A robot track stands on 28 adjustable feet on a concrete floor. Each foot needs a base that ties it down; at 100 tracks a year that makes 2,800.
- An upright M20 levelling stud, 198 mm from the track's middle, is held by the base and locked by a nut on top.
- The foot above the base is 100 mm long along the track, centred on the stud. Anchors must go in, and be tightened, after the foot is in place.
- Anchors: M16 concrete screws with 24 mm hexagon heads.
- Load at the stud: 22 kN down or 17 kN up, 2.5 kN sideways.
- Nothing may reach more than 250 mm from the track's middle.
- The beam's side is 170 mm from the track's middle, and its underside 50 mm above the floor.

Uplift decides the thickness. The stud pulls at the middle of a strip held by two anchors, so the anchors should be close together, yet their heads must clear the foot. At 69 mm either side of the stud, a head's corner passes the foot by 5 mm.

With 17 kN over that 138 mm span, the bending moment is 587 N m. A plate 76 mm wide and 20 mm thick, less the 20 mm stud hole, sees 157 MPa, which suits S235. The 20 mm also gives the M20 thread a full diameter of engagement.

Stud and anchors sit 10 mm outward of the plate's centreline. The outer edge thus ends 226 mm from the track's middle, and the wider part reaches in under the beam. The 184 x 76 mm outline is laser cut, and the holes are drilled and tapped in a jig.

CAD program (OpenSCAD, mm):

```openscad
// Floor plate. Origin: middle of its underside, 188 mm from the track's middle; x runs along the track, y outward, z up.

$fn = 96;

BEAM_HALF = 170;
STUD_OUT = 28;
FLOOR_L = 184;
FLOOR_W = 76;
FLOOR_T = 20;
FLOOR_Y = 188;
ANCHOR_X = 69;
STUD_D = 20;
ANCHOR_CLEAR = 17.5;
CORNER_R = 3;
HOLE_Y = BEAM_HALF + STUD_OUT - FLOOR_Y;

module plate(length, width, thickness, r) {
    linear_extrude(thickness)
        offset(r) square([length - 2 * r, width - 2 * r], center = true);
}

module hole(d, depth, eps = 0.01) {
    translate([0, 0, -eps]) cylinder(d = d, h = depth + 2 * eps);
}

difference() {
    plate(FLOOR_L, FLOOR_W, FLOOR_T, CORNER_R);

    // stud
    translate([0, HOLE_Y, 0]) hole(STUD_D, FLOOR_T);

    // anchors
    for (s = [-1, 1])
        translate([s * ANCHOR_X, HOLE_Y, 0]) hole(ANCHOR_CLEAR, FLOOR_T);
}
```
